Please design the foot that carries a robot arm on a bench. Datum: bench plane and arm axis; angles from the dowel line.

- Bench: four M8 screws with washers on a 132 mm circle at 45°, 135°, 225° and 315°; two 8 mm dowels on that circle at 0° and 180°.
- Arm: joint plane 92.5 mm up. A two-part V clamp, 114 mm outside and 11.6 mm wide, grips a lip of 93 mm with a 30° flank and an 87 mm neck. The arm's flange has 12 teeth, 6 mm wide and 1.6 mm high with 30° flanks, between radii 40 and 46.5; the one at 105° is 9 mm wide. A rubber ring over the clamp seals on a flat shoulder of the foot, 6 mm below the joint plane, between radii 55 and 56.5.
- A 7 mm cable enters at bench level at 90°, in a rubber grommet that snaps into a notch 10 mm wide and 10 mm high through a 7.5 mm wall, and rises through an M16 x 1.5 gland, 21 mm long, on the axis.

Loads, when a joint's brake slips: 210 N m of twist and 210 N m of tilt. The joint above must stay sealed to IP54. 5,000 a year.

The clamp lip and the bench face must be true to each other, so I turn the foot from 6061-T6 bar, mill it from both sides and anodise it.

The rim is 149 mm across: the 66 mm bolt radius plus 8.5 mm for a washer. A cone leads up to 114 mm, the clamp's own diameter, and ends in the flat shoulder on which the rubber ring seals. Even if one bolt takes all the tilt, it is pulled with only 210/0.14 = 1,500 N, so 14 mm of metal under each head is ample. Flared pockets above the bolts let the washers and a key in, and leave 5 mm of wall to the hollow.

An 8 mm ceiling at 68 mm height carries the gland and closes the joint from below. Under the rim a 10 mm deep relief leaves lobes round bolts and dowels, so the foot bears on its outer edge and where it is screwed down. A 10 mm notch lets the cable in. The tooth hollows are 1.9 mm deep, so the teeth bear on their flanks and not on their tips.

The model, in CadQuery:

```python
"""Foot, standing on z = 0 with its dowels on the x axis."""

from math import cos, radians, sin, tan
import cadquery as cq

SHOULDER_HEIGHT = 162.5
LEAD_IN = 0.5
FLANK = 30
CLAMP_SEAT = 6  # joint plane to each shoulder
LIP_R, LIP_EDGE, NECK_R, THROAT_R = 46.5, 2.5, 43.5, 40
TEETH = 12
TOOTH_WIDTH = 6
HOLLOW_DEPTH = 1.9
KEY_WIDTH = 9
FOOT_KEY = 105
LARGE_END = 64
FOOT_R, FOOT_SKIRT, FOOT_CONE, FOOT_TOP_R = 74.5, 12, 80, 57
FOOT_HEIGHT = SHOULDER_HEIGHT - LARGE_END - CLAMP_SEAT
FOOT_BOLT_R, FOOT_HOLE, FOOT_DOWEL, FOOT_DOWEL_DEPTH = 66, 8.5, 8, 10
SCALLOP_Z, SCALLOP_R, SCALLOP_FLARE = 14, 8.5, 35  # takes an ISO 7089 washer for M8
HOLLOW_R, HOLLOW_TOP_R, CEILING, CEILING_WALL = 53, 49, 68, 8
RELIEF_R, RELIEF_DEPTH, RELIEF_LOBE, CABLE_NOTCH = 67, 10, 13, 10


def slope(angle):
    return tan(radians(angle))


def polar(r, angle):
    return (r * cos(radians(angle)), r * sin(radians(angle)))


def C(size=LEAD_IN):
    """Marks a corner of an outline as chamfered."""
    return lambda corner: corner.chamfer(size)


def R(size):
    """Marks a corner of an outline as rounded."""
    return lambda corner: corner.fillet(size)


def outline(*points):
    """A sketch through points (u, v), each with an optional C() or R(); on XZ it is a half section (r, z)."""
    corners = [p[:2] for p in points]
    sketch = cq.Sketch().polygon(corners + corners[:1])
    for u, v, treat in (p for p in points if len(p) == 3):
        sketch.reset().vertices(cq.selectors.NearestToPointSelector((u, v, 0)))
        treat(sketch)
    return sketch.reset()


def clamp_flank(r):
    """How far the flank of a V lip lies from the joint plane."""
    return LIP_EDGE + (LIP_R - r) * slope(FLANK)


def clamp_lip(plane, way):
    """Points of a V lip from its face back to the shoulder; way is the side of the joint plane on which the piece lies."""
    root = clamp_flank(NECK_R)
    return [(LIP_R, plane), (LIP_R, plane + way * LIP_EDGE), (NECK_R, plane + way * root), (NECK_R, plane + way * CLAMP_SEAT)]


def tooth_widths(key):
    """The width of each face tooth, by its angle."""
    return {(key + k * 360 // TEETH) % 360: TOOTH_WIDTH if k else KEY_WIDTH for k in range(TEETH)}


def hollow(width, plane, above=1):
    """The hollow for a face tooth, on +x."""
    low, high = (width / 2 + z * slope(FLANK) for z in (-HOLLOW_DEPTH, above))
    return (
        cq.Workplane("YZ")
        .polyline([(-low, plane - HOLLOW_DEPTH), (low, plane - HOLLOW_DEPTH), (high, plane + above), (-high, plane + above)])
        .close()
        .extrude(LIP_R + 1)
    )


def foot_section():
    shoulder = FOOT_HEIGHT - CLAMP_SEAT
    return outline((0, CEILING), (HOLLOW_TOP_R, CEILING, R(6)), (HOLLOW_R, 0), (FOOT_R, 0, C()), (FOOT_R, FOOT_SKIRT, R(12)),
                   (FOOT_TOP_R, FOOT_CONE, R(40)), (FOOT_TOP_R, shoulder), *clamp_lip(FOOT_HEIGHT, -1)[::-1], (THROAT_R, FOOT_HEIGHT),
                   (THROAT_R, CEILING + CEILING_WALL, R(2)), (0, CEILING + CEILING_WALL))


def scallop_outline():
    """The pocket round a foot bolt, on +x."""
    tip, mouth = FOOT_BOLT_R - SCALLOP_R / sin(radians(SCALLOP_FLARE)), FOOT_R + 2
    half = (mouth - tip) * slope(SCALLOP_FLARE)
    return outline((tip, 0, R(SCALLOP_R)), (mouth, -half), (mouth, half))


def relief_outline():
    """The recess under the foot, with a lobe left round each bolt and dowel."""
    return (
        cq.Sketch()
        .circle(RELIEF_R)
        .push([polar(FOOT_BOLT_R + 2, a) for a in (0, 45, 135, 180, 225, 315)])
        .circle(RELIEF_LOBE, mode="s")
        .reset()
        .vertices()
        .filter(lambda v: abs(v.Center().Length - RELIEF_R) < 0.01)
        .fillet(8.5)
        .reset()
    )


foot = cq.Workplane("XZ").placeSketch(foot_section()).revolve(360, (0, 0, 0), (0, 1, 0))

for angle, width in tooth_widths(FOOT_KEY).items():
    foot = foot.cut(hollow(width, FOOT_HEIGHT).rotate((0, 0, 0), (0, 0, 1), angle))

scallop = cq.Workplane("XY", origin=(0, 0, SCALLOP_Z)).placeSketch(scallop_outline()).extrude(FOOT_HEIGHT)
for angle in (45, 135, 225, 315):
    foot = foot.cut(scallop.rotate((0, 0, 0), (0, 0, 1), angle))

bolt_holes = cq.Workplane("XY").polarArray(FOOT_BOLT_R, 45, 360, 4).circle(FOOT_HOLE / 2).extrude(FOOT_HEIGHT)
relief = cq.Workplane("XY").placeSketch(relief_outline()).extrude(RELIEF_DEPTH)
foot = foot.cut(bolt_holes).cut(relief)

dowels = cq.Workplane("XY").pushPoints([(FOOT_BOLT_R, 0), (-FOOT_BOLT_R, 0)])
foot = (
    foot
    .cut(dowels.circle(FOOT_DOWEL / 2).extrude(FOOT_DOWEL_DEPTH))
    .cut(dowels.circle((FOOT_DOWEL - 0.2) / 2).extrude(FOOT_DOWEL_DEPTH + 1))
)

notch = cq.Workplane("XY", origin=(0, FOOT_R, 0)).box(CABLE_NOTCH, 20, RELIEF_DEPTH, centered=(True, True, False))
gland = cq.Workplane("XY").circle(16 / 2).extrude(FOOT_HEIGHT)  # M16 x 1.5 for the gland

result = foot.cut(notch).cut(gland)
```
